A drone's camera and its tilt servo hang together in one carrier, 14 g in all, and this part is its main body, 50,000 a year (x forward and z up from the drone's datum, y to its left). Four rubber mounts with 5.2 mm necks and 1.35 mm wide grooves hold a plate up to 1.45 mm thick whose top is at z 28.3, at x 43 and 57, y ±6.4; the camera, 19.2 mm wide, tilts about x 58, z 16.5 on a 5 mm trunnion on the right, and a spring of 3.2 N mm round that trunnion rests a leg at x 54.6, down to z 11.5. The servo's ears are screwed on from the left at y 4.5, at x 30.1 and 47.3, z 18.0, with its body between them, 6.4 mm high and 14 mm long from x 31.7 to 45.7, a side plate closes the left at y 12.7 with screws at (51.6, 25.8) and (49.8, 9.5) in x and z, and the hull's floor, z 7.5 to 8.7, is open from x 47 forward and leaves 14.3 mm either side of the middle.

If everything goes in from the left, one worker can fit spring, camera and servo without turning the unit over. So the frame is a right side plate with all else standing on it, moulded in ABS and drawn sideways.

The plate is 1.1 mm thick, with its outer face at y -13.8, half a millimetre inside the hull's opening. Its 5.12 mm hole is the trunnion's bearing. The roof reaches across to y 12.7 and thins from 1.45 to 0.95 mm for the draw. The four mount holes in it need a slide from above. At the two left holes the bare roof is only 1.07 mm thick; it would sit 0.28 mm loose in the mounts' 1.35 mm grooves and the camera could rattle. So each of these two holes has a pad round it on top of the roof, 7 mm across and 0.3 mm high, which the same slide forms. That makes 1.37 mm, which fills the groove. The pads' tops stand 0.11 mm above z 28.3, and the soft mounts give that much.

Two pillars, about 2.9 x 3.4 mm, carry the servo's ears. A 0.9 mm wall runs up and down from the front one, between servo and camera, and stiffens it. Two 3 mm posts run the full width to take the side plate's screws. A 1.6 mm pin stands behind the spring's leg and reaches 0.75 mm past it, so the leg can't slip off.

The part in CadQuery (millimetres):

```python
"""Camera frame."""

import math
import cadquery as cq

DRAFT = math.tan(math.radians(0.75))
BELLY = 7.5
BAY = [(69, 13.3, 0.3), (62.5, 14.3, 0), (57, 14.3, 0), (55, 15.6, 0), (47, 15.6, 1.5)]  # opening for the camera
SMALL = (1.4, 1.1, 1.6, 3.2, 2.7, 1.16)
CHEEK = [(61, 5.8, 0.6), (64.1, 5.8, 0.6), (67.6, 13.6, 3), (69, 28.3, 0)]
FRAME_Y, FRAME_T, ROOF_X, ROOF_T = 12.7, 1.1, 38.6, 1.45
TILT_AT = (58, 16.5)
TRUNNION_D = 5
TRUNNION_PLAY = 0.12
COIL_R = 3.35
COIL_WIRE = 0.3
COIL_LEG = 5
COIL_Y = -12.35
COIL_REST = 0.9  # how far the frame's pin reaches past the middle of the spring's leg
MODULE = 0.6
GEAR_TEETH = 26
GEAR_RISE = 5.5
SERVO_AT = (TILT_AT[0] - MODULE * GEAR_TEETH * math.cos(math.radians(GEAR_RISE)), TILT_AT[1] + MODULE * GEAR_TEETH * math.sin(math.radians(GEAR_RISE)))
SERVO_X = (-10.8, 3.2)
SERVO_EAR = (4.5, 5.3)
SERVO_HOLES = (-12.4, 4.8)
FRAME_SCREWS = [(51.6, 25.8), (49.8, 9.5)]
DAMPERS, DAMPER = [(43, 6.4), (57, 6.4)], (5.2, 6.4, 1.2, 8.6, 0.5)  # hollow balls of 30 Shore A: neck, head, head height, belly, wall
DAMPER_PAD = (7, 0.11)  # pads that fill the left dampers' grooves, where the roof is thin: diameter, and top above the roof's highest edge


def pillar(x0, x1, z0, z1, root, tip, draft):
    """A rectangular pillar from y = root back to y = tip, widening by the draft."""
    length = root - tip
    grow = 2 * draft * length
    return (
        cq.Workplane("XZ", origin=((x0 + x1) / 2, root, (z0 + z1) / 2))
        .rect(x1 - x0, z1 - z0)
        .workplane(offset=length)
        .rect(x1 - x0 + grow, z1 - z0 + grow)
        .loft(ruled=True)
    )


def rod(x, z, d, root, tip, draft):
    """A round boss along y, from y = root back to y = tip, widening by the draft."""
    length = root - tip
    return cq.Solid.makeCone(d / 2, d / 2 + draft * length, length, cq.Vector(x, root, z), cq.Vector(0, -1, 0))


def pilot(x, z, screw, mouth, deep):
    """The cored hole for a thread-forming screw, with its lead-in."""
    bore = screw[1] / 2
    return (
        cq.Workplane("XY", origin=(x, mouth, z))
        .polyline([(0, 0.2), (bore + 0.2, 0.2), (bore + 0.2, 0), (bore, -0.25), (bore - 0.009 * deep, -deep), (0, -deep)])
        .close()
        .revolve(360, (0, 0, 0), (0, 1, 0))
    )


def frame_outline(back):
    roof, step = CHEEK[-1][1], BAY[-1][0] + 0.9
    return [*CHEEK, (ROOF_X, roof, 0), (back, SERVO_AT[1] + 3.4, 1), (back, SERVO_AT[1] - 3.4, 1), (step - 4, 10, 1), (step, 10, 0.4), (step + 0.1, BELLY + 0.1, 0.6), (59.6, BELLY + 0.1, 0.6)]


def make_camera_frame():
    """The right cheek with the roof, the back wall and the servo's pillars."""
    (x, z), roof, inner = SERVO_AT, CHEEK[-1][1], -FRAME_Y - 0.1

    # cheek
    outline = frame_outline(x + SERVO_HOLES[0] - 1.8)
    frame = (
        cq.Workplane("XZ", origin=(0, -FRAME_Y, 0))
        .polyline([(u, v) for u, v, _ in outline])
        .close()
        .extrude(FRAME_T)
    )
    for u, v, radius in outline:
        if radius:
            corner = cq.selectors.NearestToPointSelector((u, -FRAME_Y - FRAME_T / 2, v))
            frame = frame.edges(corner).fillet(radius)

    # roof, thinner towards the left
    x0, x1 = ROOF_X + 0.1, CHEEK[-1][0] - 0.3
    frame = frame.union(
        cq.Workplane("XZ", origin=((x0 + x1) / 2, FRAME_Y, roof - ROOF_T / 2))
        .rect(x1 - x0 - 0.6, ROOF_T - 0.5)
        .workplane(offset=FRAME_Y - inner)
        .rect(x1 - x0, ROOF_T)
        .loft(ruled=True)
    )

    # servo's pillars and the back wall
    for first, last in ((SERVO_HOLES[0] - 1.5, SERVO_X[0] - 0.25), (SERVO_X[1] + 0.25, SERVO_HOLES[1] + 1.5)):
        frame = frame.union(pillar(x + first, x + last, z - 1.7, z + 1.7, SERVO_EAR[0], inner, DRAFT * 0.7))
    frame = frame.union(pillar(x + SERVO_HOLES[1] + 0.55, x + SERVO_HOLES[1] + 1.45, 10.4, roof - 0.8, SERVO_EAR[0] - 0.5, inner, DRAFT * 0.7))

    for u, v in FRAME_SCREWS:
        frame = frame.union(rod(u, v, SMALL[3] - 0.2, FRAME_Y, inner, DRAFT * 0.7))
    frame = frame.union(rod(TILT_AT[0] - COIL_R - COIL_WIRE / 2 - 0.8, TILT_AT[1] - COIL_LEG + 0.8, 1.6, COIL_Y + COIL_REST, inner, DRAFT))  # for the spring's leg

    pad_r, pad_h = DAMPER_PAD[0] / 2, DAMPER_PAD[1] + 0.5
    for u, v in DAMPERS:  # only on the left
        frame = frame.union(cq.Solid.makeCone(pad_r, pad_r - DRAFT * pad_h, pad_h, cq.Vector(u, v, roof - 0.5)))

    # trunnion, screw and damper holes
    frame = frame.cut(
        cq.Workplane("XZ", origin=(0, -10, 0))
        .center(*TILT_AT)
        .circle((TRUNNION_D + TRUNNION_PLAY) / 2)
        .extrude(10)
    )
    for u, v in FRAME_SCREWS:
        frame = frame.cut(pilot(u, v, SMALL, FRAME_Y, 4.5))
    for u in SERVO_HOLES:
        frame = frame.cut(pilot(x + u, z, SMALL, SERVO_EAR[0], 4.5))
    return frame.cut(
        cq.Workplane("XY", origin=(0, 0, roof - 1.6))
        .pushPoints([(u, side * v) for u, v in DAMPERS for side in (1, -1)])
        .circle(DAMPER[0] / 2)
        .extrude(2.6)
    )


result = make_camera_frame()
```
